- Fixed pivot for the air cylinder that closes a robot's jaw.
- It stands square on a 3 mm plate with a 5.5 mm hole, and is held by an M5 bolt along its axis.
- The cylinder's eye is 8 mm wide with a bore of 8.05 mm. Its near face must be 15.5 mm from the plate, in line with the eye at the other end.
- The eye turns by a few degrees each time the jaw moves, and must not be clamped.
- Force: up to 39 N, across the stud, in either direction.
- Four a year. This end of the cylinder must come off with one screw.

The eye needs a smooth pin and a fixed distance from the plate, and one turned piece gives both. A body 12 mm across and 15.5 mm long stands on the plate, and its shoulder sets the eye's place. Beyond it a 7.95 mm journal carries the eye with 0.1 mm of play.

The journal is 8.3 mm long for an 8 mm eye. The bolt's head therefore lands on the journal's end, not on the eye, which keeps 0.3 mm to turn freely as long as the bolt does not crush that end.

The force acts 19.7 mm from the plate: 39 x 0.0197 = 0.8 N m. Over the foot's 6 mm radius, about 130 N of bolt tension keeps it from lifting, and an M5 gives many times that. At such loads 6061-T6 is enough. The bolt's own pull is the greater load: inside its chamfer the journal's end is a ring of 5.2 to 7.15 mm, or 19 mm². A fully tightened 8.8 bolt pulls about 7 kN, which makes 370 MPa, well over the alloy's yield of 240 MPa, and the end would be crushed until the head nears the eye. So tighten the bolt to 3 N m at most: about 3 kN and 160 MPa. The bore is 5.2 mm right through, close round the bolt, and the journal's end is chamfered to lead the eye on.

The part in CadQuery (millimetres):

```python
"""Jaw base stud."""

import cadquery as cq

SHEET = 3
HEX_BEARING = dict(outside=28.575, flange=31.1, bore=None, depth=6.5)  # FR8 flanged bearing with a hex bore
LEAD_IN = 0.4  # chamfer at the mouth of a seat and on the end of a shaft
RING_PROUD = 0.25
RING = HEX_BEARING["depth"] + RING_PROUD
HEAD_LOW = 135
JAW_LOW = HEAD_LOW - 2 * RING
RAM_EYE = 8
RAM_PIN = 8
JAW_STUD = 5


def stepped(steps, bore):
    """A turned bush from its body and its journal (d, length), with a bore right through."""
    (d, body), (journal, journal_long) = steps
    return (
        cq.Workplane("XY")
        .circle(d / 2)
        .extrude(body)
        .faces(">Z")
        .workplane()
        .circle(journal / 2)
        .extrude(journal_long)
        .faces(">Z")
        .edges()
        .chamfer(LEAD_IN)
        .faces(">Z")
        .workplane()
        .hole(bore)
    )


STUD_JOURNAL, BUSH_BORE = RAM_EYE + 0.3, 5.2
stud_steps = [(12, JAW_STUD + HEAD_LOW - SHEET - JAW_LOW), (RAM_PIN - 0.05, STUD_JOURNAL)]

result = stepped(stud_steps, BUSH_BORE)
```
